- Stop for the swinging axle of a pool robot. The owner moves it between two sockets by hand to change the robot's path.
- Datum: the socket's mouth, on the underside of the robot's deck; z up.
- Socket: 13.25 mm across at its mouth, narrowing upward by 0.6° a side, 17 mm deep. A hole of 11.25 mm goes on for 9 mm and opens above the deck, where fingers reach it once the lid is off.
- A round bush, 14.3 mm across, strikes the pin sideways with its axis at z −8.8.
- Force when a wheel hits the pool wall: 400 N.
- The pin must stay in when the robot is shaken, and be easy to find and pull from below.
- Chlorinated water, 0 to 45 °C; 20,000 a year.

The pin bends most at the socket's mouth: 400 N × 8.8 mm = 3,520 N mm. There it is a plain tube, 13 mm outside and 6.9 mm inside, with no notch. Its section modulus is 199 mm³, so the stress is 18 MPa, which acetal bears.

Above the mouth it tapers with the socket and ends in a shoulder. Two prongs go on through the smaller hole, and lips 0.6 mm proud snap out over its edge. From above, the owner pinches the prongs together, and with the other hand pulls the pin down by the ring at its foot. It doesn't drop by itself, since the lips, 12.2 mm across, rub along the smaller hole. Acetal springs back after each change.

The hollow keeps the walls even, and flats on two sides cut into it, which parts the prongs. Below the line where the bush strikes, the pin narrows to a ring, 19 mm across, to pull on.

It is moulded lying down, parted through the ring, and the core draws out between the prongs.

CAD program (CadQuery, mm):

```python
"""Steering pin. z = 0 is the mouth of the deck's socket, where the pin is plain and bends most. To move it, its prongs are pinched with the upper body off."""

from math import radians, tan
import cadquery as cq

STEER_D = 13
STEER_CORE = 6.6
SOCKET_L = 17
PRONG_D, PRONG_L, PRONG_W = 11, 9, 5  # the pin's forked end
BOTH = (1, -1)


def rise(angle):
    return tan(radians(angle))


def turned(points):
    """A solid turned about Z from an outline through (radius, z)."""
    return cq.Workplane("XZ").polyline(points).close().revolve(360, (0, 0, 0), (0, 1, 0))


def steering_core():
    return turned([(0, -19), (1, -19), (STEER_CORE / 2, -13), (STEER_CORE / 2 + 80 * rise(0.55), 67), (0, 67)])


r, prong, shoulder, top = STEER_D / 2, PRONG_D / 2, SOCKET_L - 0.1, SOCKET_L + PRONG_L + 0.3

shank = turned([(0, -22), (2.4, -22), (r, -13), (r, 0), (r - shoulder * rise(0.6), shoulder), (0, shoulder)])
shank = shank.faces(">Z").edges().fillet(0.3)
fork = turned([(0, shoulder), (prong, shoulder), (prong, top), (prong + 0.6, top), (prong + 0.6, top + 0.5),
               (prong - 0.6, top + 4), (0, top + 4)])
ring = cq.Workplane("XY", origin=(0, 0, -29.5)).moveTo(8, 0).circle(1.7).revolve(360, (0, 0, 0), (0, 1, 0))
flats = (  # flats part the two prongs
    cq.Workplane("XY", origin=(0, 0, shoulder))
    .pushPoints([(0, k * (PRONG_W + r) / 2) for k in BOTH])
    .box(STEER_D, r, 2 * PRONG_L, centered=(True, True, False))
)

result = shank.union(fork).union(ring).cut(steering_core()).cut(flats)
```
